To keep a robot's tool level, a rod links two parallel pins exactly 1,010 mm apart. Each pin carries a pair of 32005 taper roller bearings (25 × 47 × 15 mm), with a 32 × 44 × 7 lip seal on one side and, on the other, a Ø76 cap with four M5 screws on Ø62; both caps face the same way. The rod pushes and pulls with up to 3.5 kN, and twice that in a hard stop. At one end of its swing it passes a motor 134 mm square, whose axis lies 281 mm along from the first pin and 89 mm to one side of the line between the pins, or 72 mm when an end buffer is squeezed. The motor's pad, 158 mm across, ends 5 mm short of the rod's middle plane, on the seals' side. Some 300 rods are made each year.

A straight bar does not pass. If it is 52 mm deep, its edge comes within 63 mm of the motor's axis, and the motor reaches about 74 mm that way. So the bar bows 35 mm away from the motor, which puts its edge at 98 mm. It also lies 9 mm toward the caps, where its rounded corner passes the pad.

A bowed bar with two thick eyes is a natural casting. Ductile iron stands the reversing load, and the mould parts in the bar's middle plane, with a core in each eye.

The bow turns thrust into bending. With a section of 52 × 30 mm and 13 mm corners, 7 kN × 35 mm / 10,500 mm³ gives 23 MPa, plus 5 MPa direct and about 10 MPa from the 9 mm offset. The depth is there for stiffness, since any give tilts the tool.

Each eye is Ø78 and 50 mm long. It is bored to 46.98 mm from the cap's side for both outer rings, and to 44 mm for the seal.

CAD program (CadQuery, mm):

```python
"""Lower level rod."""

import math
import cadquery as cq

LOWER_ARM = 1010
DRAFT = 1.5  # degrees
LEAN = math.tan(math.radians(DRAFT))
STOCK = 3  # on cast faces that are machined
PRESS = 0.02  # interference of a bearing ring on its seat (m5, N7)
CAST_BREAK = 0.8
BEARING_OD, BEARING_WIDTH, BEARING_CUP = 47, 15, 11.5
CAP_CIRCLE, CAP_SCREWS = 62, 4
SCREW, SCREW_PITCH, TAP_DRILL, TAP_DEPTH = 5, 0.8, 4.2, 16
LENGTH, BOSS, CORE = 50, 39, 40
SEAL, SEAL_WIDTH, SHOULDER = 44, 7, 13
CAGE_ROOM = 44  # the bore in front of the outer ring, clear of the cage
DRILL_POINT = math.tan(math.radians(20))  # point of 140 degrees
POINT_CLEAR = 0.5  # the chamfer mill's point runs so far beside the edge that it breaks

LEVEL_BAR = (52, 30)  # deep, wide
LOWER_ROD_BOW = 35  # away from the motor, which it also passes while the end buffer is squeezed
LOWER_ROD_SET = -9  # the bar lies toward the caps, which are at -Z, and so passes beside the motor's pad
LOWER_ROD_RIMS = ((50, 330), (-150, 130))  # the chamfers stop short of the bar's fillets
BAR_CORNER = 13
TOP = LENGTH / 2


def spun(points, angle=360):
    """A half section (radius, height), revolved about Z."""
    return cq.Workplane("XZ").polyline(points).close().revolve(angle, (0, 0, 0), (0, 1, 0))


def boss(x):
    """A cast round that has the radius BOSS at its narrow end and is widest at the parting."""
    high = TOP + STOCK
    wide = BOSS + LEAN * (high - LOWER_ROD_SET)
    return (
        cq.Workplane("YZ", origin=(x, 0, 0))
        .polyline([
            (0, -high),
            (-(wide - LEAN * (high + LOWER_ROD_SET)), -high),
            (-wide, LOWER_ROD_SET),
            (-BOSS, high),
            (0, high),
        ])
        .close()
        .revolve(360, (0, 0, 0), (0, 1, 0))
    )


def bar_section(x, y0, y1):
    """The bar's drafted outline with rounded corners, from y0 to y1."""
    half = LEVEL_BAR[1] / 2
    lean = LEAN * half
    reach = BAR_CORNER / math.tan(math.radians((90 + DRAFT) / 2))
    side = half - reach * math.cos(math.radians(DRAFT))
    inset = lean - reach * math.sin(math.radians(DRAFT))
    flat = lean + reach
    return (
        cq.Workplane("YZ", origin=(x, 0, LOWER_ROD_SET))
        .moveTo(y1, 0)
        .lineTo(y1 - inset, side)
        .tangentArcPoint((y1 - flat, half), relative=False)
        .lineTo(y0 + flat, half)
        .tangentArcPoint((y0 + inset, side), relative=False)
        .lineTo(y0, 0)
        .lineTo(y0 + inset, -side)
        .tangentArcPoint((y0 + flat, -half), relative=False)
        .lineTo(y1 - flat, -half)
        .tangentArcPoint((y1 - inset, -side), relative=False)
        .close()
        .val()
    )


def beam(rows, count=36):
    """A smooth limb along X through rows (x, y0, y1)."""
    rates = [[(q - p) / (b[0] - a[0]) for p, q in zip(a, b)] for a, b in zip(rows, rows[1:])]
    slopes = [
        rates[0],
        *([2 * p * q / (p + q) if p * q > 0 else 0 for p, q in zip(a, b)] for a, b in zip(rates, rates[1:])),
        rates[-1],
    ]
    wires = []
    for i in range(count):
        x = rows[0][0] + (rows[-1][0] - rows[0][0]) * i / (count - 1)
        k = min(sum(row[0] <= x for row in rows), len(rows) - 1) - 1
        h = rows[k + 1][0] - rows[k][0]
        t = (x - rows[k][0]) / h
        _, y0, y1 = (
            (1 + 2 * t) * (1 - t) ** 2 * a + t * (1 - t) ** 2 * h * p + t * t * (3 - 2 * t) * b + t * t * (t - 1) * h * q
            for a, b, p, q in zip(rows[k], rows[k + 1], slopes[k], slopes[k + 1])
        )
        wires.append(bar_section(x, y0, y1))
    return cq.Workplane(obj=cq.Solid.makeLoft(wires))


def rim(d, angle=360):
    """The chamfer round the outside of a face at height 0, cut downward."""
    depth = CAST_BREAK + POINT_CLEAR
    r = d / 2 + POINT_CLEAR
    return spun([(r - depth, 0), (r + depth, 0), (r, -depth)], angle)


# The casting
deep = LEVEL_BAR[0] / 2
end = [
    (14, -31, 31),
    (85, 0.55 * LOWER_ROD_BOW - deep - 1, 0.55 * LOWER_ROD_BOW + deep + 1),
    (180, LOWER_ROD_BOW - deep, LOWER_ROD_BOW + deep),
]
skin = (
    beam(end + [(LOWER_ARM - x, *rest) for x, *rest in reversed(end)])
    .union(boss(0))
    .union(boss(LOWER_ARM))
)
# where the bar runs into the bosses
skin = skin.edges().filter(lambda e: e.geomType() == "BSPLINE" and e.Length() < 100).fillet(3)

# Cap face and seal face
faces = (
    cq.Workplane("XY", origin=(0, 0, TOP)).circle(BOSS + 5).extrude(STOCK + 0.5)
    .union(cq.Workplane("XY", origin=(0, 0, -TOP)).circle(BOSS + 5).extrude(-STOCK - 0.5))
)

# Seal seat, land, room for the cage and bearing seat
seat = (BEARING_OD - PRESS) / 2
shoulder = TOP - SHOULDER
cage = TOP - (SHOULDER + BEARING_CUP - BEARING_WIDTH)
bore = spun([
    (0, TOP),
    (SEAL / 2 + 0.8, TOP),
    (SEAL / 2, TOP - 0.8),
    (SEAL / 2, TOP - SEAL_WIDTH),
    (CORE / 2, TOP - SEAL_WIDTH),
    (CORE / 2, cage),
    (CAGE_ROOM / 2, cage),
    (CAGE_ROOM / 2, shoulder),
    (seat, shoulder),
    (seat, -TOP + 0.8),
    (seat + 0.8, -TOP),
    (0, -TOP),
])

# Cap screws
drilled = TAP_DEPTH + 2 * SCREW_PITCH
tap = spun([
    (0, 0),
    (SCREW / 2, 0),
    (SCREW / 2, TAP_DEPTH),
    (TAP_DRILL / 2, TAP_DEPTH),
    (TAP_DRILL / 2, drilled),
    (0, drilled + DRILL_POINT * TAP_DRILL / 2),
]).val()
screws = (
    cq.Workplane("XY", origin=(0, 0, -TOP))
    .polarArray(CAP_CIRCLE / 2, 45, 360, CAP_SCREWS)
    .eachpoint(lambda loc: tap.moved(loc))
)

seal_rim = rim(2 * BOSS).translate((0, 0, TOP))

result = skin
for x, (start, stop) in zip((0, LOWER_ARM), LOWER_ROD_RIMS):
    depth = CAST_BREAK + POINT_CLEAR
    r = BOSS + 0.5 + POINT_CLEAR  # wider, as the bar lies close to the rim on the cap's side
    cap_rim = (
        spun([(r - depth, -TOP), (r + depth, -TOP), (r, -TOP + depth)], stop - start)
        .rotate((0, 0, 0), (0, 0, 1), start)
    )
    for tool in (faces, bore, screws, seal_rim, cap_rim):
        result = result.cut(tool.translate((x, 0, 0)))
```
